Each drive wheel of our robot hangs on an arm that rocks about a cross pin, 5° down and 6.5° up, every time the floor is uneven.

Datum: the middle of the pin's axis. A steel fork holds the pin in two reamed 12 mm holes. Its cheeks are 3 mm thick and measure 59 mm over their outsides. Between them the arm runs on two dry plastic bushes of 12 mm bore, 12 mm long, centred 20 mm to either side of the datum. In the worst knock each bush presses on the pin with up to 1,100 N, in opposite directions.

The pin goes in from one side, under the assembled robot, and must come out again for service. It may stand out 8 mm beyond the fork at either end. The place is near a floor that gets mopped, and nobody will oil it. 600 a year.

The bushes run dry and the floor is wet, so the pin is 303 stainless, which turns well and needs no plating that could wear through.

The shank is 11.95 mm, a running fit in the bushes. Strength isn't the limit. A bush's centre lies 8 mm from the middle of the nearest cheek, so the bending moment is at most 1,100 x 8 = 8,800 N mm; on 167 mm³ that is 53 MPa.

A head 16 mm across and 2 mm thick stops one end. At the other, a groove 9 mm in diameter and 1.15 mm wide takes a standard E-clip, which comes off without harming the pin. The groove starts 59.8 mm from the head, so the pin floats 0.8 mm in the fork and never pinches the cheeks. It also lies outside the cheeks, where no bending reaches it.

The tip has a 0.7 mm chamfer to find the bushes. Shank and groove are turned in one chucking, the head's face in a second.

The model, in CadQuery:

```python
"""Pivot pin. Its origin lies on the axis, under the head; the shank points to -z.

With the head against its cheek, the brief's datum, midway between the cheeks, is at z = -29.5.
"""

import cadquery as cq

PIVOT_D = 12
FORK_W = 59
PIVOT_HEAD, PIVOT_GROOVE, PIVOT_L = 2, FORK_W + 0.8, FORK_W + 4.5
GROOVE_D, GROOVE_W = 9, 1.15  # for DIN 6799 9

PIN_R = PIVOT_D / 2 - 0.025  # runs in the bushes
PIVOT_PROFILE = [(PIN_R - 0.7, -PIVOT_L), (PIN_R, 0.7 - PIVOT_L), (PIN_R, 0), (8, 0), (8, PIVOT_HEAD - 0.5), (7.5, PIVOT_HEAD)]

pin = (
    cq.Workplane("XZ")
    .polyline([(0, -PIVOT_L), *PIVOT_PROFILE, (0, PIVOT_HEAD)])
    .close()
    .revolve(360, (0, 0), (0, 1))
)
groove = (
    cq.Workplane("XY")
    .workplane(offset=-PIVOT_GROOVE)
    .circle(PIVOT_D)
    .circle(GROOVE_D / 2)
    .extrude(-GROOVE_W)
)

result = pin.cut(groove)
```
